Four of these hold the front half of a fan's wire guard to the rear half.

- Each half ends in a round wire rim, 3.5 mm thick plus paint, on a 206 mm radius. Closed, the two rims touch, their centres 3.5 mm apart along the fan's axis.
- Guard wires are welded to the inside of both rims, with 9.5 mm clear between neighbours.
- The clip stays on the front rim when open, so that it can't get lost, and swings on it.
- A finger opens and closes it, without tools.
- The front half weighs about 0.4 kg and also hangs on a hook at the top; a separate screw locks it.
- It is pushed on after painting. 800,000 a year, for a cheap product.

One strip of PP does three jobs: hinge, spring and finger tab. The profile is the same across its 7.5 mm width, which fits between two guard wires with 1 mm to spare each side.

The eye has a 3.7 mm bore, so it turns freely on the painted front rim. It wraps about 240 degrees of it and leaves a mouth of some 3.2 mm. The 3.5 mm rim snaps in and doesn't fall out.

Next to it a hook reaches round the back of the rear rim. Its bore is 3.3 mm, 0.2 less than the wire, so it sits under spring. How firmly it grips after many openings has to be tried.

The wall round the eye is 1.25 mm, thin enough to flex, and a 10 mm tab gives the finger its lever. PP stands repeated bending, and a simple two-part mould with many cavities suits the number.

CAD program (FreeCAD, mm):

```python
"""Rim clip. About the front rim, x outward and y forward: an eye, a hook that snaps behind the rear rim, and a finger tab."""

from math import acos, cos, degrees, radians, sin, tan
import FreeCAD as App
import Part
from FreeCAD import Vector

RIM_D = 3.5
CLIP_W = 7.5
CLIP_T = 1.25

Z = Vector(0, 0, 1)
UP = Z * (CLIP_W / 2)
DRAFT = CLIP_W / 2 * tan(radians(0.6))


def polar(r, angle):
    return Vector(r * cos(radians(angle)), r * sin(radians(angle)), 0)


def polygon_face(points):
    return Part.Face(Part.makePolygon(points + points[:1]))


def outward(a, b):
    along = (b - a).normalize()
    return Vector(along.y, -along.x, 0)


eye = RIM_D / 2 + 0.1
outer = eye + CLIP_T
front = Vector(0, 0, 0)
rear = Vector(0, -RIM_D, 0)
mouth = [
    front,
    polar(6, 189),
    Vector(-4, -RIM_D - 4, 0),
    rear,
    Vector(1.1, -RIM_D + 1, 0),
    Vector(1.1, -1, 0),
    front,
]

# finger tab, leaning 5 degrees, and where its sides leave the hook
tab_r = CLIP_T / 2
tab_mid = Vector(2.2, -9.5, 0)
tab_end = tab_mid - polar((10 - CLIP_T) / 2, 95)
tab_x = (tab_mid - rear).dot(polar(1, 5))
left_angle = 5 - degrees(acos((tab_x - tab_r) / outer))
right_angle = 5 - degrees(acos((tab_x + tab_r) / outer))
left_root = rear + polar(outer, left_angle)
right_root = rear + polar(outer, right_angle)

faces = []
mid_edges = []
side_edges = []


def add_arc(centre, r_mid, r_side, start, end):
    """Conical face, from its radius at mid-width to that at the side."""
    slope = Part.makeLine(centre + polar(r_mid, start), centre + polar(r_side, start) + UP)
    faces.append(slope.revolve(centre, Z, end - start))
    if r_mid > 0:
        mid_edges.append(Part.makeCircle(r_mid, centre, Z, start, end))
    side_edges.append(Part.makeCircle(r_side, centre + UP, Z, start, end))


def add_wall(a, b, angle):
    """Flat face from a to b, leaning towards angle."""
    lean = polar(DRAFT, angle) + UP
    faces.append(polygon_face([a, b, b + lean, a + lean]))
    mid_edges.append(Part.makeLine(a, b))
    side_edges.append(Part.makeLine(a + lean, b + lean))


# once around the clip, from the front of the eye
add_arc(front, outer, outer - DRAFT, 0, 180)
add_wall(polar(outer, 180), rear + polar(outer, 180), 0)
add_arc(rear, outer, outer - DRAFT, 180, left_angle + 360)
add_arc(left_root, 0, DRAFT, 5, left_angle + 180)
add_wall(left_root, tab_end + polar(tab_r, 185), 5)
add_arc(tab_end, tab_r, tab_r - DRAFT, 185, 365)
add_wall(tab_end + polar(tab_r, 5), right_root, 185)
add_arc(right_root, 0, DRAFT, right_angle + 180, 185)
add_arc(rear, outer, outer - DRAFT, right_angle, 0)
add_wall(rear + polar(outer, 0), polar(outer, 0), 180)

faces += [Part.Face(Part.Wire(mid_edges)), Part.Face(Part.Wire(side_edges))]
half = Part.makeSolid(Part.makeShell(faces))

# the mouth widens towards the side of the clip
wide = []
for a, b, c in zip(mouth[-2:-1] + mouth, mouth, mouth[1:]):
    m, n = outward(a, b), outward(b, c)
    wide.append(b + (m + n) * (DRAFT / (1 + m.dot(n))) + UP)
wide.append(wide[0])
mouth_faces = [polygon_face(mouth[:-1]), polygon_face(wide[:-1])]
for i in range(len(mouth) - 1):
    mouth_faces.append(polygon_face([mouth[i], mouth[i + 1], wide[i + 1], wide[i]]))
half = half.cut(Part.makeSolid(Part.makeShell(mouth_faces)))

half = half.cut(Part.makeCone(eye, eye + DRAFT, CLIP_W / 2))
rim_r = RIM_D / 2 - 0.1  # springs on the rear rim
half = half.cut(Part.makeCone(rim_r, rim_r + DRAFT, CLIP_W / 2, rear))

result = half.fuse(half.mirror(Vector(0, 0, 0), Z)).removeSplitter()
Part.show(result)
```
